This is the main half of the housing round a transplanter's rear differential. Measure from the point where the axle and the drive shaft cross. A cover closes the left side on a plane at 56 mm, with four M8 screws at 0, 115, 245 and 300° and two 5 mm dowels at 25 and 220°, all at 90.5 mm radius, counted upward from straight back. An axle tube meets the right side at 84 mm and a bearing carrier the front at 95 mm; each has a 70 mm spigot and four M8 screws on the diagonals of an 88 mm circle, the tube's turned from there by 23°, back end down. Inside turns a crown wheel of 68.5 mm radius, and the differential reaches 56 mm to each side. The pinion teeth push with up to 9.6 kN. The housing holds fluid grease and stands in spray and mud. 200 a year.

The housing must hold the pinion true to the crown wheel and stay grease-tight. At 200 a year I sand-cast it in A356, with 6 mm walls and 2° draft, and machine only the joint, the two flange faces and the bores.

The room is 77 mm in radius at the joint, so the differential drops in from the left with its crown wheel. Since the joint lies 56 mm off centre, the carrier's 70 mm bore is a whole ring in one casting: 21 mm of metal separates it from the joint. The pinion's seat therefore doesn't depend on the cover screws.

A thick square pad at the front carries the bearing carrier, and a round boss on the right carries the axle tube. The boss's end wall is 26 mm thick. Its M8 holes are drilled 20 mm deep, so they stop 6 mm short of the grease. Four lugs are tapped for the cover screws and two take the dowels.

The model, in FreeCAD:

```python
"""Rear axle case. The origin is on the joint, 56 mm left of the point where axle and drive shaft cross; x runs back, y down and z to the right."""

import FreeCAD as App
import Part
from FreeCAD import Vector
import math

LEAD_IN = 0.6
CAST_DRAFT = 2


def sin(a):
    return math.sin(math.radians(a))


def cos(a):
    return math.cos(math.radians(a))


def tan(a):
    return math.tan(math.radians(a))


def polar(r, a, centre=(0, 0)):
    return centre[0] + r * cos(a), centre[1] + r * sin(a)


def bolt_circle(d, count=4, start=45, centre=(0, 0)):
    return [polar(d / 2, start + 360 * k / count, centre) for k in range(count)]


def oblong(x0, x1, y0, y1, r):
    """The corner circles of a rounded rectangle."""
    return [(x1 - r, y0 + r, r), (x1 - r, y1 - r, r), (x0 + r, y1 - r, r), (x0 + r, y0 + r, r)]


PITCH = {8: 1.25}
CAP_HEAD = {8: 13}
REAR_R = 475
AXLE_Z = 530
MODULE = 3
PINION_TEETH = 17
FINAL_TEETH = 76
FINAL_CENTRES = MODULE * (PINION_TEETH + FINAL_TEETH) / 2
FINAL_DIP = math.degrees(math.asin((AXLE_Z - REAR_R) / FINAL_CENTRES))
SPIGOT = 70
FLANGE_CIRCLE = 88
BEVEL_BACK = 85
REAR_SIDE, REAR_SPLIT, REAR_FRONT = 84, 56, BEVEL_BACK + 10
REAR_LUGS = [(0, a) for a in (0, 115, 245, 300, 25, 220)]
ROOM_R, DEPTH, WALL = 77, REAR_SPLIT + 58, 6
BOSS_R, HIGH = 61, REAR_SPLIT + REAR_SIDE
LUG_ANGLES = [-a for k, a in REAR_LUGS]
LUG_HIGH, SCREW = 18, 8


def wrap(circles, z, grow=0):
    """The wire of a band drawn round (x, y, r) circles at height z; they are listed counter-clockwise."""
    circles = [(x, y, r + grow) for x, y, r in circles]
    pairs, edges = list(zip(circles, circles[1:] + circles[:1])), []
    ways = [math.degrees(math.atan2(b[1] - a[1], b[0] - a[0]) - math.acos((a[2] - b[2]) / math.dist(a[:2], b[:2]))) for a, b in pairs]
    for k, (a, b) in enumerate(pairs):
        middle = ways[k - 1] + (ways[k] - ways[k - 1]) % 360 / 2
        first, halfway, last = [Vector(*polar(a[2], w, a), z) for w in (ways[k - 1], middle, ways[k])]
        edges.append(Part.Arc(first, halfway, last).toShape())
        edges.append(Part.LineSegment(last, Vector(*polar(b[2], ways[k], b), z)).toShape())
    return Part.Wire(edges)


def drafted(circles, high):
    """A wrap that has its size at z = 0 and narrows away from there."""
    return Part.makeLoft([wrap(circles, 0), wrap(circles, high, -high * tan(CAST_DRAFT))], True, True)


def drafted_round(r, high):
    return Part.makeCone(r, r - high * tan(CAST_DRAFT), high)


def seat(d, depth, mouth, way):
    """A bore with a lead-in at its mouth."""
    lead_in = Part.makeCone(d / 2 + LEAD_IN, d / 2, LEAD_IN, mouth, way)
    return lead_in.fuse(Part.makeCylinder(d / 2, depth - LEAD_IN, mouth + way * LEAD_IN, way))


def tapped(d, depth, mouth, way):
    """A blind thread, drilled two pitches deeper."""
    thread = Part.makeCylinder(d / 2, depth, mouth, way)
    return thread.fuse(Part.makeCylinder((d - PITCH[d]) / 2, 2 * PITCH[d], mouth + way * depth, way))


lug_spots = [polar(ROOM_R + WALL + CAP_HEAD[SCREW] / 2 + 1, a) for a in LUG_ANGLES]

# The casting's outside
skin = [drafted_round(BOSS_R, HIGH)]
for a, spot in zip(LUG_ANGLES, lug_spots):
    skin.append(drafted([(*spot, SCREW + 2), (*polar(-14, a, spot), SCREW + 4)], LUG_HIGH))
skin.append(drafted(oblong(-REAR_FRONT - 5.5, -30, -56, 56, 12), REAR_SPLIT + 56))
case = drafted_round(ROOM_R + WALL, DEPTH + WALL).multiFuse(skin).removeSplitter()

case = case.cut(drafted_round(ROOM_R, DEPTH))

# The last two lugs take dowels.
for spot in lug_spots[:-2]:
    case = case.cut(Part.makeCylinder(SCREW / 2, LUG_HIGH, Vector(*spot, 0)))
for spot in lug_spots[-2:]:
    case = case.cut(Part.makeCylinder(5 / 2, LUG_HIGH, Vector(*spot, 0)))

case = case.cut(Part.makeBox(130 - REAR_FRONT, 120, 200, Vector(-130, -60, 0)))

# Spigot seat on the side
down = Vector(0, 0, -1)
case = case.cut(seat(SPIGOT, HIGH - DEPTH, Vector(0, 0, HIGH), down))
for x, y in bolt_circle(FLANGE_CIRCLE, start=45 + FINAL_DIP):
    case = case.cut(tapped(8, 17.5, Vector(x, y, HIGH), down))

# Spigot seat at the front
back = Vector(1, 0, 0)
case = case.cut(seat(SPIGOT, REAR_FRONT - 60, Vector(-REAR_FRONT, 0, REAR_SPLIT), back))
for y, z in bolt_circle(FLANGE_CIRCLE, centre=(0, REAR_SPLIT)):
    case = case.cut(tapped(8, 16, Vector(-REAR_FRONT, y, z), back))

result = case.removeSplitter()
Part.show(result)
```
